Please design the body of a centrifuge's spindle motor. It holds the stator, joins the two bearing shields and gives off the stator's heat to air that rises along it. The datum is the motor's axis and the case's lower end.
- Stator: laminations 120 mm across must sit from 28 to 98 mm. The windings, 108 mm across, project 21 mm at both ends.
- Shields: both are 150 mm across, and their faces are 130 mm apart. Their spigots are 3 mm long, 117.95 mm across below and 119.85 above. Each has four 5.5 mm holes at radius 68.5, at 45, 135, 225 and 315 degrees.
- Nothing may stand out beyond the shields' 150 mm.

Peak torque is 3 N m. The stator may run 80 K above the room. 150 a year.

Fins all along a round body suit an extrusion: a year's need is about 20 m of profile. 6063 extrudes well and conducts heat well. Each case is sawn, faced and bored.

The wall is 130 mm across outside, with 28 fins of 3 x 10 mm. Four solid ribs, 13 mm wide, take the M5 threads for the shields at both ends.

The stator's bore is 119.9 mm, 0.1 under the laminations. Heated by 100 K it opens by 0.28 mm, so the stator drops in. It lands on a step at 28 mm, where the bore narrows to 118. Bore and step are cut in one set-up, and also centre the shields' spigots.

In service aluminium outgrows steel. If both warm by 76 K, the 0.1 mm is used up. An M5 set screw through one rib, halfway up the stack, then keeps the stator from turning.

CAD program (build123d, mm):

```python
"""Motor case."""

import math
from build123d import *

DIAGONALS = (45, 135, 225, 315)
MOTOR_D, CASE_WALL_D, CASE_LOW, CASE_HIGH, TIE_R = 150, 130, 14, 144, 68.5
FINS, FIN_T, FIN_STEP, TIE_BOSS = 7, 3, 10, 13
STATOR_D = 120
STACK_LOW = 42
STACK_HIGH = 112
STEP_BORE = 118
SHRINK = 0.1
STATOR_SCREW_Z = (STACK_LOW + STACK_HIGH) / 2
PITCH = {2: 0.4, 3: 0.5, 4: 0.7, 5: 0.8, 6: 1, 8: 1.25, 12: 1.75}


def polar(r, angle, about=(0, 0)):
    return about[0] + r * math.cos(math.radians(angle)), about[1] + r * math.sin(math.radians(angle))


def level(z):
    return Plane.XY.offset(z)


def under(z):
    """A plane that looks down, for holes from below; its y is the piece's -y."""
    return Plane((0, 0, z), (1, 0, 0), (0, 0, -1))


def local(plane, points):
    """Points of three coordinates are the piece's, and are laid onto the plane."""
    return [tuple(plane.to_local_coords(Vector(p)))[:2] if len(p) == 3 else p for p in points]


def cut(plane, spots, shape, depth):
    """Cuts a shape at each spot, from the plane into the piece; a negative depth cuts along the plane's normal."""
    faces = [plane * Pos(p) * f for p in local(plane, spots) for f in shape.faces()]
    extrude(faces, amount=abs(depth), dir=plane.z_dir * -math.copysign(1, depth), mode=Mode.SUBTRACT)


def holes(plane, spots, d, depth):
    cut(plane, spots, Face(Wire.make_circle(d / 2)), depth)


def tapped(plane, spots, d, depth):
    """Blind threads, drilled three pitches deeper."""
    holes(plane, spots, d, depth)
    holes(plane, spots, round(d - PITCH[d], 1), depth + 3 * PITCH[d])


def turned(points, mode=Mode.ADD):
    """Revolves a half section of (r, z) about z."""
    revolve(Face(Wire.make_polygon([(r, 0, z) for r, z in points])), Axis.Z, mode=mode)


def solid(outside):
    return [(0, outside[0][1]), *outside, (0, outside[-1][1])]


TIES = [polar(TIE_R, a) for a in DIAGONALS]


def case_section():
    with BuildSketch() as section:
        for a in DIAGONALS:
            with Locations(Rot(0, 0, a)):
                Rectangle(MOTOR_D / 2, TIE_BOSS, align=(Align.MIN, Align.CENTER))
            for k in range(FINS):
                with Locations(Rot(0, 0, a + 45 + FIN_STEP * (k - FINS // 2))):
                    Rectangle(MOTOR_D / 2, FIN_T, align=(Align.MIN, Align.CENTER))
        Circle(CASE_WALL_D / 2)
        Circle(MOTOR_D / 2, mode=Mode.INTERSECT)
    return section.sketch


CASE_L, TIE_DEEP = CASE_HIGH - CASE_LOW, 15
CASE_BORE = [(STEP_BORE / 2 + 0.5, 0), (STEP_BORE / 2, 0.5), (STEP_BORE / 2, STACK_LOW - CASE_LOW), ((STATOR_D - SHRINK) / 2, STACK_LOW - CASE_LOW),
             ((STATOR_D - SHRINK) / 2, CASE_L - 0.5), ((STATOR_D - SHRINK) / 2 + 0.5, CASE_L)]

with BuildPart() as case:
    extrude(case_section(), amount=CASE_L)
    turned(solid(CASE_BORE), Mode.SUBTRACT)
    tapped(under(0), TIES, 5, TIE_DEEP)
    tapped(level(CASE_L), TIES, 5, TIE_DEEP)
    holes(Plane.YZ.rotated((0, 0, DIAGONALS[0])), [(0, STATOR_SCREW_Z - CASE_LOW)], 5, -MOTOR_D / 2)

result = case.part
```
